Inside a vehicle's round hull, this part carries battery and boards, and slides in and out with them. Datum: hull axis and middle; y toward the stern, z up, in mm.
- Battery: 0.88 kg, hung below in two cradles with M3 screws at (±39, -156.4) and (±39, -7.6). The front cradle is supported by the hull.
- Stern support: a block 90 wide, top at z = 3, M3 threads at (±40, 140) and (±40, 160). Controllers 69.5 wide in all stand on it from y = 131.
- Power board: 88 square, hung with its top at z = -1, fixed at (±40, 23) and (±40, 103). Sockets on it stand 7 high.
- Boards above: fixed at (±24.5, -147), (±24.5, -89), (±26, -34) and (±26, -2).
- Pass a 106.5 bore.
- Room lengthwise: from a bulkhead at y = -161.4 to the end cap's spigot at y = 166, which is only 97 inside.
- Load: 5 g. 20 a year.

Many holes in one plane, and a long span: a folded sheet does both. I laser cut 2 mm 5052, which bends without cracking, and fold both edges down into a channel 100 wide and 16 deep. Its lower corners lie 51.2 from the axis, 2 mm inside the bore.

The underside is at z = 3, on the stern block. Aft of y = 10 a slot 71 wide leaves only two rails. It clears the controllers, and the power board's sockets, which would otherwise hit the sheet 4 above the board.

The rails are the weak place. At 5 g half the battery's 43 N hangs near the middle of the span, and gives 1.4 N m where the rails begin. With the lips that is about 6 MPa; flat strips 14.5 wide would see 73 MPa and sag badly. The slot's corners have a 6 mm radius. Board holes are 4.2, for pressed standoffs; the others clear M3. The power board's four standoffs are only 4.5 from the slot's straight edge, and such standoffs want about 6, or the edge bulges and they hold poorly. So each rail swells round its two standoffs to a 6 mm radius, 1.5 into the slot. That leaves 68 between them for the board's sockets, and the full 71 beside the controllers.

CAD program (build123d, mm):

```python
"""Tray. z = 0 is the sheet's underside, 3 above the hull's axis; x and y are the hull's."""

import math
from functools import cache
from build123d import *

CLEAR = {2: 2.4, 2.5: 2.9, 3: 3.4, 4: 4.5, 5: 5.5}
TRAY_T = 2
TRAY_W = 100
TRAY_LIP = 16
TRAY_BEND = 2
TRAY_ENDS, FORK_W, FORK_Y, FORK_R, RAIL_X = (-160, 164), 71, 10, 6, 40       # aft of the battery only its two rails go on
RAIL_YS = (140, 160)
CLINCH_D = 4.2
CLINCH_EDGE = 6                                    # least distance from a pressed standoff's middle to the sheet's edge
PACK_L = 158
PACK_Y = -82
CRADLE_L, CRADLE_WALL, CRADLE_X, PACK_PLAY = 14, 2, 39, 0.4
CRADLE_Y = PACK_L / 2 + PACK_PLAY + CRADLE_WALL - CRADLE_L / 2
HAT_HOLES = (49, 58)
HAT_Y = -118
MODEM_HOLES = (52, 32)
MODEM_Y = -18
POWER_HOLES = (2 * RAIL_X, 80)
POWER_Y = 63
CUT = Mode.SUBTRACT


def grid(w, l):
    return [(a * w / 2, b * l / 2) for a in (-1, 1) for b in (-1, 1)]


def corner_arc(a, p, b, r):
    """Start, middle and end of the arc of radius r that rounds the corner at p."""
    u, v = (a - p).normalized(), (b - p).normalized()
    half = math.acos(max(-1, min(1, u.dot(v)))) / 2
    return p + u * (r / math.tan(half)), p + (u + v).normalized() * (r / math.sin(half) - r), p + v * (r / math.tan(half))


def rounded(corners):
    """A face through corners (x, y, radius)."""
    points = [Vector(x, y) for x, y, _ in corners]
    arcs = [corner_arc(points[k - 1], p, points[(k + 1) % len(points)], c[2]) if c[2] else (p, p, p) for k, (p, c) in enumerate(zip(points, corners))]
    edges = []
    for before, arc in zip(arcs[-1:] + arcs, arcs):
        if (arc[0] - before[2]).length > 1e-6:
            edges.append(Edge.make_line(before[2], arc[0]))
        if (arc[0] - arc[2]).length > 1e-6:
            edges.append(Edge.make_three_point_arc(*arc))
    face = Face(Wire(edges))
    return face if face.normal_at().Z > 0 else -face


CRADLE_SCREWS = [(x, PACK_Y + y) for x, y in grid(2 * CRADLE_X, 2 * CRADLE_Y)]
RAIL_SCREWS = [(s * RAIL_X, y) for s in (-1, 1) for y in RAIL_YS]
HAT_POSTS = [(x, HAT_Y + y) for x, y in grid(*HAT_HOLES)]
MODEM_POSTS = [(x, MODEM_Y + y) for x, y in grid(*MODEM_HOLES)]
POWER_POSTS = [(x, POWER_Y + y) for x, y in grid(*POWER_HOLES)]
TRAY_HOLES = {CLEAR[3]: CRADLE_SCREWS + RAIL_SCREWS, CLINCH_D: HAT_POSTS + MODEM_POSTS + POWER_POSTS}


@cache
def make_tray():
    w, lip = TRAY_W / 2, TRAY_T - TRAY_LIP
    with BuildPart() as tray:
        with BuildSketch(Plane.XZ.offset(-TRAY_ENDS[1])):
            add(rounded([(w, lip, 0), (w, TRAY_T, TRAY_BEND + TRAY_T), (-w, TRAY_T, TRAY_BEND + TRAY_T), (-w, lip, 0),
                         (TRAY_T - w, lip, 0), (TRAY_T - w, 0, TRAY_BEND), (w - TRAY_T, 0, TRAY_BEND), (w - TRAY_T, lip, 0)]))
        extrude(amount=TRAY_ENDS[1] - TRAY_ENDS[0])
        with BuildSketch():
            with Locations((0, FORK_Y)):
                RectangleRounded(FORK_W, 2 * TRAY_ENDS[1], FORK_R, align=(Align.CENTER, Align.MIN))
            with Locations(*POWER_POSTS):                   # the rails swell round the power board's standoffs
                Circle(CLINCH_EDGE, mode=CUT)
            for d, places in TRAY_HOLES.items():
                with Locations(*places):
                    Circle(d / 2)
        extrude(amount=TRAY_T, mode=CUT)
    return tray.part


result = make_tray()
```
